Nine data disks, each 0.635 mm thick with a 25 mm bore, sit on a stainless hub of 24.96 mm diameter and must stand at a pitch of 2.2 mm. One of these parts keeps each pair apart, so a drive uses eight and a year 16,000,000.

The stack turns at 7,200 rpm and is clamped axially with about 1,150 N. The clamp presses on a band from 26.8 to 31 mm diameter, and the hub's flange supports the other end out to 32 mm. If the heads overrun their stop, their beams sweep in as far as a 33 mm circle. The heads read magnetic tracks, so nothing beside them may be magnetic. The assembler balances the stack by pushing pieces sideways on the hub before clamping.

Thickness follows from the pitch: 2.2 − 0.635 = 1.565 mm. Any taper in it tilts every disk above, so the faces matter most. The ring is turned from 304 stainless tube, which is practically non-magnetic, and both faces are then ground parallel.

Its outside is 32 mm, the same as the hub's flange. The clamping force therefore runs straight down through the whole stack, and 0.5 mm remains to the circle that the beams can reach. The contact area is π/4 × (32² − 25.05²) = 311 mm², so 1,150 N presses on the disks with only 3.7 MPa.

The bore is 25.05 mm. It slides over the hub with 0.09 mm of play, and the ring can be pushed 0.045 mm off centre for balancing. At 3.9 g that shifts the balance by about 0.18 g mm.

The model, in OpenSCAD:

```openscad
// Spacer ring.

$fn = 96;

disk_t = 0.635;
pitch = 2.2;
spacer_d = 32.0;
spacer_bore = 25.05;
spacer_t = pitch - disk_t;

eps = 0.01;

difference() {
    cylinder(d = spacer_d, h = spacer_t);
    translate([0, 0, -eps])
        cylinder(d = spacer_bore, h = spacer_t + 2 * eps);
}
```
